The patient's left shoe stands on this part, which hangs from the exoskeleton's ankle.

Datum: the underside, below the ankle axis; x rearward, z up.

- Ankle pin: 12 mm spigot, on the outer side, z 83. The shank's strut runs 1.2 mm outside.
- Stop pin: 6 mm, fixed in the strut 44 mm above the ankle, entering 3.3 mm. Travel 20° toe up, 15° toe down; 100 N·m at either end.
- Lifting spring: M3 post, outer side, x −44, z 36.
- Straps, both sides, 4 mm rivets: x −146 and −134, z 20; x −78 and −66, z 20; x 12, z 30 and 42.
- Shoes up to 100 mm wide; straps and rivet heads stand 5.4 mm in from each side. A sole is bonded below, a sensor insole above.
- No sharp corners at toe or heel.
- 100 a year.

Floor, ankle and straps need one floor and two sides, so I fold the plate from a single 4 mm sheet, with no weld near the ankle. The inside radius equals the thickness, which is tight for 5052-H32, so both bends run across the grain and are checked for cracks. The flanges stand 115 mm apart inside, which leaves 104 mm between the rivet heads for a 100 mm shoe.

The stop decides the thickness. 100 N·m at 44 mm is 2.3 kN, on about 6 × 2.9 mm of pin: 130 MPa. The arc slot is 6.3 mm wide and spans the 35° of travel. The outer ear rises to 139 mm to keep 12 mm above the slot's centre line, while the inner side stays at 52 mm or less.

The floor is 265 × 102 mm with 38 mm corners, and all flanges stand between those corners, where the edge is straight. The ankle hole is reamed after folding.

The model, in CadQuery:

```python
"""Left foot plate."""

from math import cos, radians, sin
import cadquery as cq


def k_factor(radius, t):
    return 0.38 if radius <= t else 0.43 if radius <= 3 * t else 0.5


def allowance(angle, radius, t):
    return radians(abs(angle)) * (radius + k_factor(radius, t) * t)


CLEAR = {2.5: 2.7, 3: 3.4, 4: 4.5, 5: 5.5, 6: 6.6, 8: 9}
RIVET_HOLE = 4.2
STOP_D = 6
ANKLE_RANGE = (-15, 20)
ANKLE_Z = 88
ANKLE_SPIGOT = 12
ANKLE_STOP_R = 44  # 100 N m on the stop is 2.3 kN, and 130 MPa in its slot
SPOOL_SCREW = 3
FOOT_T, FOOT_TOE, FOOT_HEEL, FOOT_W, SOLE_T = 4, -195, 70, 116, 5
FOOT_SIDE = allowance(90, FOOT_T, FOOT_T) / 2 - 2 * FOOT_T  # the outer flange's outer face
TOE_RIVET, INSTEP_RIVET, HEEL_RIVET, FOOT_SPOOL = (-140, 20), (-72, 20), (12, 36), (-44, 36)
STRAP_RIVETS = (-6, 6)
FOOT_RIVETS = [(x + d, z) for x, z in (TOE_RIVET, INSTEP_RIVET) for d in STRAP_RIVETS] + [(HEEL_RIVET[0], HEEL_RIVET[1] + d) for d in STRAP_RIVETS]
FLANGE_REACH = 20  # from a flange's outer face in under the sole


def outline(*corners):
    """A closed sketch through corners (x, y) or (x, y, radius)."""
    points = [c[:2] for c in corners]
    shape = cq.Sketch().polygon(points + points[:1])
    for x, y, radius in (c for c in corners if len(c) == 3):
        shape = shape.vertices(cq.selectors.NearestToPointSelector((x, y, 0))).fillet(radius).reset()
    return shape


def arc_slot(work, centre, radius, start, sweep_angle, width):
    """A slot's closed wire along an arc, with round ends."""
    def at(r, angle, along=0):
        a = radians(angle)
        return (centre[0] + r * cos(a) - along * sin(a), centre[1] + r * sin(a) + along * cos(a))

    half, middle, end = width / 2, start + sweep_angle / 2, start + sweep_angle
    return (
        work.moveTo(*at(radius - half, start))
        .threePointArc(at(radius - half, middle), at(radius - half, end))
        .threePointArc(at(radius, end, half), at(radius + half, end))
        .threePointArc(at(radius + half, middle), at(radius + half, start))
        .threePointArc(at(radius, start, -half), at(radius - half, start))
        .close()
    )


def sole_shape(inset):
    toe, heel, near, far = FOOT_TOE + inset, FOOT_HEEL - inset, 7 + inset, FOOT_W - 7 - inset
    return outline((toe, near, 38 - inset), (heel, near, 38 - inset), (heel, far, 38 - inset), (toe, far, 38 - inset))


def channel(height):
    """The bent section, along the whole foot."""
    length, width = FOOT_HEEL - FOOT_TOE, FOOT_W - 2 * FOOT_SIDE
    inside = (
        cq.Workplane("XY", origin=(FOOT_TOE - 1, FOOT_SIDE + FOOT_T, FOOT_T))
        .box(length + 2, width - 2 * FOOT_T, height, centered=False)
        .edges("|X and <Z")
        .fillet(FOOT_T)
    )
    return (
        cq.Workplane("XY", origin=(FOOT_TOE, FOOT_SIDE, 0))
        .box(length, width, height, centered=False)
        .edges("|X and <Z")
        .fillet(2 * FOOT_T)
        .cut(inside)
    )


def flange(side, depth, shape):
    """A side's flange and toe tab, seen from the side, with their rivet holes."""
    toe = TOE_RIVET[0]
    tab = outline((toe - 14, 0), (toe - 14, 30, 6), (toe + 14, 30, 6), (toe + 14, 0))
    return (
        cq.Workplane("XZ", origin=(0, side, 0))
        .placeSketch(shape, tab)
        .extrude(depth)
        .pushPoints(FOOT_RIVETS)
        .circle(RIVET_HOLE / 2)
        .cutBlind(depth)
    )


ankle, top = ANKLE_Z - SOLE_T, ANKLE_Z - SOLE_T + ANKLE_STOP_R + 12

outer = flange(
    FOOT_SIDE,
    -FLANGE_REACH,
    outline((-88, 0), (-88, 36, 10), (-26, 62, 20), (-26, top, 12), (28, top, 12), (28, 0)),
)
outer = outer.moveTo(0, ankle).circle(ANKLE_SPIGOT / 2).cutBlind(-FLANGE_REACH)
outer = outer.moveTo(*FOOT_SPOOL).circle(CLEAR[SPOOL_SCREW] / 2).cutBlind(-FLANGE_REACH)
outer = arc_slot(
    outer, (0, ankle), ANKLE_STOP_R, 90 + ANKLE_RANGE[0], ANKLE_RANGE[1] - ANKLE_RANGE[0], STOP_D + 0.3
).cutBlind(-FLANGE_REACH)

inner = flange(
    FOOT_W - FOOT_SIDE,
    FLANGE_REACH,
    outline((-88, 0), (-88, 32, 8), (-10, 52, 20), (28, 52, 10), (28, 0)),
)

section = channel(top + 10)
plate = (
    cq.Workplane("XY")
    .placeSketch(sole_shape(0))
    .extrude(FOOT_T)
    .union(section.intersect(outer))
    .union(section.intersect(inner))
)

result = plate
```
